- Closes the front corners of an RF-tight box and gives its removable door one flat seat.
- Datum, mm: x from the centre line, y rearward from the door's seat, z up from the chamber plate.
- Cover: inverted U of 2 mm 5052 aluminium with its front edge at y = 0 and no flanges there. Inside it is 216 wide, with its top at z = 138 and corners of radius 2.
- Base: its upper face is at z = 2 under both sides.
- Door: touches metal along the top and both sides. Seven M4 hand screws hold it at (x, z) = (-73, 132), (0, 132), (73, 132), (-102, 90), (102, 90), (-102, 30) and (102, 10).
- The door's fan, 119.5 square and centred on (-14.5, 63.5), passes through the opening.
- Load: door and fan, about 0.6 kg, removed at each service.
- Indoors, 10 to 40 °C. 200 a year.

The seat has to be flat and leave no hole at the corners. Flanges folded from the cover would need corner reliefs, and those are holes. So this is a separate flat piece, laser-cut from 2 mm 5052-H32 and welded into the cover, which is the same alloy.

It is an inverted U, 216 wide and 136 high, with outer corners of radius 2 that follow the inside of the cover's bends. Its feet end at z = 2, on the base.

The band is 13 wide. Its inner edge at z = 125 clears the top of the fan, at 123.25, by 1.75 mm. The screw holes lie 7 mm from this free edge, which leaves about 3 mm beside a 7.9 mm clinch nut. Makers of M4 clinch nuts ask for about 6.9 mm from the hole's centre to an edge; a band 12 wide would give 6, so the edge could bulge and the nut grip less. The outer edge is 6 mm from the holes, but it is welded to the cover, which holds it.

Nuts are needed because 2 mm of sheet holds only 2/0.7 = 2.9 turns of M4. Their 5.4 mm seats are drilled after welding, so that weld distortion does not shift them. A clear conversion coat keeps the seat conductive.

The part in OpenSCAD (millimetres):

```openscad
// Door frame.

$fn = 96;

WIDTH = 220;
HEIGHT = 140;
SHEET = 2;
SIDE = WIDTH / 2;
CLINCH_SHANK = 5.4;  // M4
DOOR_FLANGE = 15;  // leaves 7 from the holes to the free edge, for the clinch nuts
THUMB_EDGE = 8;
THUMBSCREWS = concat(
    [for (x = [-73, 0, 73]) [x, HEIGHT - THUMB_EDGE]],
    [for (p = [[-1, 90], [1, 90], [-1, 30], [1, 10]]) [p[0] * (SIDE - THUMB_EDGE), p[1]]]
);

module rounded_rectangle(width, height, radius) {
    offset(r = radius)
        square([width - 2 * radius, height - 2 * radius], center = true);
}

// Outline at an inset from the cabinet's sides and top; it is centred on z = 0.
module outline(inset) {
    rounded_rectangle(WIDTH - 2 * inset, 2 * (HEIGHT - inset), SHEET);
}

// Front view of the frame, in (x, z).
module frame_profile() {
    difference() {
        intersection() {
            outline(SHEET);
            translate([-SIDE, SHEET]) square([WIDTH, HEIGHT]);
        }
        outline(DOOR_FLANGE);
        for (p = THUMBSCREWS)
            translate(p) circle(d = CLINCH_SHANK);
    }
}

translate([0, SHEET, 0])
    rotate([90, 0, 0])
        linear_extrude(height = SHEET)
            frame_profile();
```
